We need a removable hood, 2,000 a year, over the roll motor and wire plugs in a robot's elbow. It sits on a flat seam; from the seam's rear edge, x runs to the rear and y across. The housing's rim has corners at (−246, −164), (−81, −131), (0, −88), (0, 92) and (−246, 92), with M4 threads at (−10, 80), (−8, 8), (−10, −80), (−122, 87), (−84, −122), (−232, −154) and (−232, 87). The motor rises 47 mm above the seam near x = −48. On top, a valve plate takes M5 screws at x = −118 and −72, y = −43 and 26; with its valves it weighs 1.8 kg and can see 5 g. A conduit guide needs two M4 threads at x = −208, y = 25 and 53, on a facet turned 22.5° from the seam.

This hood is also a shelf: 1.8 kg at 5 g is about 90 N. Sheet metal would need welded bosses and brackets, so I cast it in A356, in a permanent mould, with walls about 5 mm thick.

The roof stands 55 mm above the seam. Its underside is then at 50 mm, just under 3 mm clear of the motor. Toward the front, the roof turns into the 22.5° facet for the conduit guide. The sides lean inward, which also frees the casting from its mould.

Seven M4 screws sit low, on 8 mm lugs in pockets, so short screws serve. The rear wall leans in to x = −6.7 at the lugs' tops. With no more metal than that, the hole at (−8, 8) would break out and its 7 mm screw head would overhang by 2.2 mm, and the two heads at x = −10 would come right to the same edge. So all three rear lugs are filled out to x = −3 at their tops, which leaves at least 1.5 mm of metal beyond each head. Under the valve plate, local bosses thicken the roof to 12 mm for the M5 threads. The conduit guide carries little, and its M4 threads use the plain wall.

The seam face is milled, the holes are drilled and tapped, and the cover is painted.

The model, in build123d:

```python
"""Elbow cover."""

import math
from collections import namedtuple
from functools import cache
from build123d import *

DRAFT = 1.2
STOCK = 3
LEAD_IN = 0.5
PITCH = {3: 0.5, 4: 0.7, 5: 0.8, 6: 1, 8: 1.25, 10: 1.5, 12: 1.75, 14: 2}
TAP_DRILL = {3: 2.5, 4: 3.3, 5: 4.2, 6: 5, 8: 6.8, 10: 8.5, 12: 10.2}
CLEAR = {3: 3.4, 4: 4.5, 5: 5.5, 6: 6.6, 8: 9, 10: 11, 12: 13.5, 14: 15.5}
CORD_LEAD, CORD_LEAD_ANGLE = 1.5, 30  # the mouth of a bore that an O-ring enters
COVER_WALL = 4
ELBOW_FACE = 92
SEAM_AT, SEAM_ANGLE = (75, 81), 22.5
HOOD_FOOT = [(-246, -164, 8), (-81, -131, 120), (0, -88, 14), (0, 92, 8), (-246, 92, 8)]  # in the plane of the seam
HOOD_TOP = [(-240, -158, 16), (-88, -127.6, 100), (-38, -101, 20), (-38, 88, 16), (-240, 88, 16)]
HOOD_H, HOOD_Z, HOOD_LUG = 55, 187, 8
REAR_LUG_X = -3  # the rear lugs reach out to this x, beyond the leaning wall, to carry their screw heads
HOOD_SCREWS = [(-10, 80), (-8, 8), (-10, -80), (-122, 87), (-84, -122), (-232, -154), (-232, 87)]
VALVE_PLATE_SCREWS = [(-118, -43), (-72, -43), (-118, 26), (-72, 26)]
POST_AT = (-106, 39)
WAYS = {"+X": (1, 0, 0), "-X": (-1, 0, 0), "+Y": (0, 1, 0), "-Y": (0, -1, 0), "+Z": (0, 0, 1), "-Z": (0, 0, -1)}
CUT = Mode.SUBTRACT


def point(axis, level, u, v):
    """The point at level along an axis; u and v are the other two coordinates, in the order x, y, z."""
    return Vector({"X": (level, u, v), "Y": (u, level, v), "Z": (u, v, level)}[axis[-1]])


def at(way, level, spot=(0, 0)):
    """A place on a face that looks along way."""
    return Plane(point(way, level, *spot), x_dir=(0, 1, 0) if "X" in way else (1, 0, 0), z_dir=WAYS[way]).location


def on(way, level, spots):
    return [at(way, level, spot) for spot in spots]


def about(place, spots, z=0):
    return [place * Pos(u, v, z) for u, v in spots]


def corners(w, h, centre=(0, 0)):
    return [(centre[0] + a * w / 2, centre[1] + b * h / 2) for a, b in ((-1, -1), (1, -1), (1, 1), (-1, 1))]


def span(u0, u1, v0, v1, r=0):
    return [(u0, v0, r), (u1, v0, r), (u1, v1, r), (u0, v1, r)]


def oblong(w, h, r=0, centre=(0, 0)):
    return [(u, v, r) for u, v in corners(w, h, centre)]


def bends(points):
    """Each corner with its radius and the directions of the sides before and after it."""
    spots = [Vector(p[0], p[1]) for p in points]
    for k, p in enumerate(points):
        yield spots[k], (p[2] if len(p) > 2 else 0), (spots[k] - spots[k - 1]).normalized(), (spots[(k + 1) % len(spots)] - spots[k]).normalized()


def inset(points, by, least=1):
    """The outline moved inward."""
    sense = math.copysign(1, sum(a[0] * b[1] - a[1] * b[0] for a, b in zip(points, [*points[1:], points[0]])))
    moved = []
    for p, r, a, b in bends(points):
        q = p + Vector(-a.Y - b.Y, a.X + b.X) * (sense * by / (1 + a.dot(b)))
        moved.append((q.X, q.Y, r and max(r - by * math.copysign(1, sense * a.cross(b).Z), least)))
    return moved


def outline(axis, level, points):
    """The face inside an outline, square to an axis."""
    def lift(p):
        return point(axis, level, p.X, p.Y)

    arcs, edges = [], []
    for p, r, a, b in bends(points):
        half = math.radians(a.get_angle(b)) / 2
        reach = r * math.tan(half)
        arcs.append((p - a * reach, p + (b - a).normalized() * (r / math.cos(half) - r) if r else None, p + b * reach))
    for k, (start, middle, end) in enumerate(arcs):
        if middle is not None:
            edges.append(Edge.make_three_point_arc(lift(start), lift(middle), lift(end)))
        following = arcs[(k + 1) % len(arcs)][0]
        if (following - end).length > 1e-6:
            edges.append(Edge.make_line(lift(end), lift(following)))
    return Face(Wire(edges))


def prism(axis, points, low, high):
    return Solid.extrude(outline(axis, low, points), point(axis, high - low, 0, 0))


def drafted(axis, points, low, high, parting, rounds=(0, 0), draft=DRAFT):
    """A prism that narrows both ways from the parting; rounds are the edge radii of its two ends."""
    levels = [low, parting, high] if low < parting < high else [low, high]
    slope = math.tan(math.radians(draft))
    solid = Solid.make_loft([outline(axis, z, inset(points, abs(z - parting) * slope)).outer_wire() for z in levels], ruled=True)
    for level, r in zip((low, high), rounds):
        if r:
            solid = solid.fillet(r, edges_at(solid, axis, level))
    return solid


def edges_at(shape, axis, level):
    k = "XYZ".index(axis)
    return [e for e in shape.edges() if all(abs(tuple(e @ t)[k] - level) < 1e-3 for t in (0, 0.4, 1))]


def turned(profile, place=Location()):
    """A profile of (radius, z) revolved about the z axis of a place."""
    return Solid.revolve(outline("Y", 0, profile), 360, Axis.Z).moved(place)


Facing = namedtuple("Facing", "way level points height frame", defaults=(STOCK + 3, Location()))
Bore = namedtuple("Bore", "place d depth cored fit island sealed", defaults=(0, False, 0, False))  # cored: the opening that is there before
Drilled = namedtuple("Drilled", "places d depth")
Tapped = namedtuple("Tapped", "places d depth fine", defaults=(0,))  # fine: the pitch of a fine thread


def tap_sizes(cut):
    """The pitch of a tapped hole, and its drill."""
    return (cut.fine, cut.d - cut.fine) if cut.fine else (PITCH[cut.d], TAP_DRILL[cut.d])


def pilot_depth(cut):
    """How deep the drill goes before a tap or a reamer."""
    return cut.depth + (2.5 * tap_sizes(cut)[0] if isinstance(cut, Tapped) else 1)


def lead_in(cut):
    """The depth of a fitted bore's chamfer, and its angle to the axis."""
    return (CORD_LEAD, CORD_LEAD_ANGLE) if cut.sealed else (LEAD_IN, 45)


def cutters(cut):
    """The metal that one feature takes away."""
    if isinstance(cut, Facing):
        return [Solid.extrude(outline(cut.way, cut.level, cut.points), Vector(WAYS[cut.way]) * cut.height).moved(cut.frame)]
    r = cut.d / 2
    if isinstance(cut, Bore):
        lead, angle = lead_in(cut)
        mouth = [(r, -lead), (r + lead * math.tan(math.radians(angle)), 0)] if cut.fit else [(r, 0)]
        return [turned([(cut.island / 2, 0), (cut.island / 2, -cut.depth), (r, -cut.depth), *mouth], cut.place)]
    end = [(0, -cut.depth)]
    if not isinstance(cut, Drilled):
        core = tap_sizes(cut)[1] / 2 if isinstance(cut, Tapped) else r - 0.1
        end = [(core, -cut.depth), (core, -pilot_depth(cut)), (0, -pilot_depth(cut))]
    hole = turned([(0, 0), (r, 0), (r, -cut.depth), *end])
    return [hole.moved(place) for place in cut.places]


def machine(cuts):
    """Takes the features out of the part that is being built, one after the other."""
    for cut in cuts:
        add(cutters(cut), mode=CUT)


SEAM = Pos(SEAM_AT[0], 0, SEAM_AT[1]) * Rot(0, SEAM_ANGLE, 0)
POST_PLACE = SEAM.inverse() * at("+Z", HOOD_Z, POST_AT)
POST_SCREWS = [(0, -14), (0, 14)]
HOOD_CUTS = [
    Facing("-Z", 0, inset(HOOD_FOOT, -12)),
    Drilled(on("-Z", 0, HOOD_SCREWS), CLEAR[4], HOOD_LUG + 1),
    Tapped(on("+Z", HOOD_H, VALVE_PLATE_SCREWS), 5, 14),
    Tapped(about(POST_PLACE, POST_SCREWS), 4, 7),
]


def hood_form(wall, low):
    """The hood's outside, or with a wall its inside."""
    with BuildPart() as form:
        add(Solid.make_loft([outline("Z", z, inset(points, wall, 4)).outer_wire() for z, points in ((low, HOOD_FOOT), (HOOD_H - wall, HOOD_TOP))], ruled=True))
        add(prism("Z", oblong(600, 600), HOOD_Z - wall, 300).moved(SEAM.inverse()), mode=CUT)
        fillet(max(edges_at(form.part, "Z", HOOD_H - wall), key=lambda e: e.length), 60 - wall)
        roof = [f for f in form.faces() if f.normal_at().Z > 0.9]
        rims = [e for f in roof for e in f.edges()]
        fillet([e for e in rims if rims.count(e) == 1], 10 - wall)
    return form.part


@cache
def elbow_cover_casting():
    recess = span(-122, -53, ELBOW_FACE - 3, 110, 2)
    with BuildPart() as inside:
        add(hood_form(COVER_WALL + 1, -2.5))
        add([turned([(0, -5), (13, -5), (17, 70), (0, 70)], Pos(spot)) for spot in HOOD_SCREWS], mode=CUT)
        add([turned([(0, HOOD_H - 12), (6, HOOD_H - 12), (8, HOOD_H), (0, HOOD_H)], Pos(spot)) for spot in VALVE_PLATE_SCREWS], mode=CUT)
        add(drafted("Z", inset(recess, -4), -5, 70, -5, draft=-4), mode=CUT)
    with BuildPart() as body:
        add(hood_form(0, -2))
        add([turned([(0, -1), (REAR_LUG_X - x + 0.2, -1), (REAR_LUG_X - x, HOOD_LUG + 1), (0, HOOD_LUG + 1)], Pos(x, y, 0))
             for x, y in HOOD_SCREWS[:3]])  # rear lugs; the pockets cut them to height
        add([turned([(0, HOOD_LUG), (9.5, HOOD_LUG, 2), (12, 70), (0, 70)], Pos(spot)) for spot in HOOD_SCREWS], mode=CUT)
        add(drafted("Z", recess, HOOD_LUG, 70, HOOD_LUG, draft=-4), mode=CUT)
    return body.part, inside.part


casting = elbow_cover_casting()
cuts = HOOD_CUTS

body, room = casting
with BuildPart() as piece:
    add(body)
    if room:
        add(room, mode=CUT)
    machine(cuts)

result = piece.part
```
